The first gear on a toy car's motor, turning at 13,600 rpm under load and 18,000 free. Distances are from the motor's front face.

- Shaft: 1 mm steel, knurled, 3 mm long. A bearing boss round it stands 0.6 mm out and must stay clear.
- Mating gear: PA6, 31 teeth, module 0.4, 20 degrees, shift −0.4, its teeth from 1.0 to 2.0 mm, its axis 7.8 mm away. It should turn close to 3.9 times slower than the motor.
- Another gear's teeth cross the pinion's line from 4.5 mm on.
- Torque is limited to 0.46 N mm.
- An unskilled worker fits it in one stroke, with no gauge for depth.
- 400,000 a year; greased, indoors.

A 3.9 reduction from 31 teeth gives 8 teeth. At that count the roots are thin, so the teeth are shifted by +0.4, which also matches the other gear's −0.4 and keeps the 7.8 mm centre distance. The force on them is only 0.46 / 1.6 = 0.3 N. Acetal takes the speed and runs well against PA6.

The depth has to set itself, so the bore is blind: 2.2 mm deep, with a floor that meets the shaft's end. That puts the pinion from 0.8 to 3.8 mm, which is 0.2 mm off the motor's boss and 0.7 mm short of the crossing gear. The mating teeth lie well inside this length.

The bore is 0.96 mm, so the knurled shaft presses in and grips. About 0.7 mm of plastic is left between bore and roots. A small bevel at the mouth guides the shaft.

It is injection moulded, with the gate in the middle of the closed end, which bears on nothing.

CAD program (build123d, mm):

```python
"""Motor pinion. It is pressed on until the shaft's end meets the floor of its blind bore.

z = 0 is its open end, 0.8 from the motor's front face; z points away from the motor.
"""

import math
from build123d import *

FINE_MODULE = 0.4
PRESSURE_ANGLE = 20
BACKLASH = 0.12
TIP_LAND = 0.15
DEDENDUM = 1.4  # in modules; the mating gear's tips keep 0.16 off the roots, and 0.07 with all play taken up
ROOT_ROUND = 0.5  # in modules: height of the round root
MOTOR_PINION = (8, FINE_MODULE, 0.4)  # teeth, module and shift
PINION_X = (6.75, 9.75)  # the pinion's two ends, measured from the car's middle
MOTOR_SHAFT = (1, 3)
MOTOR_X = 5.95  # the motor's front face, measured from the car's middle
MOTOR_PRESS = 0.04  # under the shaft's knurl, which is not drawn


def polar(radius, angle):
    return radius * math.cos(math.radians(angle)), radius * math.sin(math.radians(angle))


def outline(*points):
    with BuildSketch() as shape:
        with BuildLine():
            Polyline(*points, close=True)
        make_face()
    face = shape.face()
    return face if face.normal_at().Z > 0 else -face


def turned(points):
    """A solid of revolution about z from its half section."""
    with BuildPart() as body:
        with BuildSketch(Plane.XZ):
            add(outline(*points))
        revolve(axis=Axis.Z)
    return body.part


def root_radius(count, module, shift):
    return module * (count / 2 + shift - DEDENDUM)


def teeth(count, module, shift):
    """An involute spur gear with round roots and a tooth on +x; each flank is an arc through three points of the involute."""
    pitch, alpha, root = module * count / 2, math.radians(PRESSURE_ANGLE), root_radius(count, module, shift)
    base, foot, tip = pitch * math.cos(alpha), root + ROOT_ROUND * module, pitch + module * (shift + 1)
    thick = module * (math.pi / 2 + 2 * shift * math.tan(alpha)) - BACKLASH / 2

    def half(r):
        roll = math.acos(min(base / r, 1))
        return math.degrees(thick / (2 * pitch) + math.tan(alpha) - alpha - math.tan(roll) + roll)

    while 2 * tip * math.radians(half(tip)) < TIP_LAND:
        tip -= 0.01
    start = max(base, foot)
    flank = [start, start + 0.45 * (tip - start), tip]
    edges = []
    for k in range(count):
        a, b = 360 * k / count, 360 * (k + 1) / count
        rise, fall = [polar(r, a - half(r)) for r in flank], [polar(r, a + half(r)) for r in flank[::-1]]
        gap = [polar(start, a + half(start)), polar(root, (a + b) / 2), polar(start, b - half(start))]
        if start - foot > 0.05:  # the flanks run on straight below the base circle
            gap[0], gap[2] = polar(foot, a + half(start)), polar(foot, b - half(start))
            edges += [Edge.make_line(fall[-1], gap[0]), Edge.make_line(gap[2], polar(start, b - half(start)))]
        edges += [Edge.make_three_point_arc(*rise), Edge.make_line(rise[-1], fall[0]), Edge.make_three_point_arc(*fall), Edge.make_three_point_arc(*gap)]
    return Face(Wire(edges))


r, depth, lead_in = (MOTOR_SHAFT[0] - MOTOR_PRESS) / 2, MOTOR_X + MOTOR_SHAFT[1] - PINION_X[0], 0.15
with BuildPart() as gear:
    with BuildSketch():
        add(teeth(*MOTOR_PINION))
    extrude(amount=PINION_X[1] - PINION_X[0])
    add(turned([(0, 0), (r + lead_in, 0), (r, lead_in), (r, depth), (0, depth)]), mode=Mode.SUBTRACT)

result = gear.part
```
